A pair of these passes the push from a wheelchair's front arm up to the rocker that its lift turns. The pair stays upright as both ends swing.

Measure from the lower joint's axis. The upper axis is 214 mm straight above. At each joint a bronze sleeve, 18.05 mm across, runs through both parts and must sit tight in them. The sleeve's collar locates each part's inner face 24 mm from the chair's middle; the swinging links begin at 38 mm.

With the lift at its full 5 kN, the pair takes 6 kN in compression, half on each. Road spray reaches it. Six a year.

This is a short strut, so I check buckling first. A flat bar 28 x 8 in 6061-T6 has I = 28 × 8³ / 12 = 1,195 mm⁴. Over 214 mm with free ends it buckles at about 17.8 kN, six times the 3 kN it carries. Plain compression is only 13 MPa.

The width comes from the joints: round an 18 mm hole, 28 mm leaves a 5 mm wall. The sleeve bears with 3,000 / (18 × 8) = 21 MPa. Eight millimetres of thickness ends at 32 mm from the middle, so 6 mm stay free to the links.

The bar is laser-cut with round ends. Both holes are then drilled and reamed in a jig, because the press fit needs a true bore and the two bars of a pair must have the same centres. Lead-ins at the mouths start the sleeves straight.

The model, in FreeCAD:

```python
"""Push bar, laid flat: y runs up the bar from the lower joint's axis, z through its thickness."""

import FreeCAD as App
import Part
from FreeCAD import Vector

Z = Vector(0, 0, 1)

LEAD_IN = 0.5
FRONT_PIVOT, ROCKER_PIVOT = (-90, 58), (-90, 272)
BAR_T = 8
BAR_W = 28
SLEEVE_D = 18


def reamed(body, d, length, *starts):
    """H7 holes right through, with a lead-in at both mouths."""
    for x, y in starts:
        bottom, top = Vector(x, y, 0), Vector(x, y, length)
        body = body.cut(Part.makeCylinder(d / 2, length, bottom, Z))
        body = body.cut(Part.makeCone(d / 2 + LEAD_IN, d / 2, LEAD_IN, bottom, Z))
        body = body.cut(Part.makeCone(d / 2 + LEAD_IN, d / 2, LEAD_IN, top, -Z))
    return body


length = ROCKER_PIVOT[1] - FRONT_PIVOT[1]
r = BAR_W / 2
outline = Part.Wire([
    Part.Arc(Vector(-r, 0, 0), Vector(0, -r, 0), Vector(r, 0, 0)).toShape(),
    Part.LineSegment(Vector(r, 0, 0), Vector(r, length, 0)).toShape(),
    Part.Arc(Vector(r, length, 0), Vector(0, length + r, 0), Vector(-r, length, 0)).toShape(),
    Part.LineSegment(Vector(-r, length, 0), Vector(-r, 0, 0)).toShape(),
])
bar = Part.Face(outline).extrude(Vector(0, 0, BAR_T))
bar = reamed(bar, SLEEVE_D, BAR_T, (0, 0), (0, length))

result = bar
Part.show(result)
```
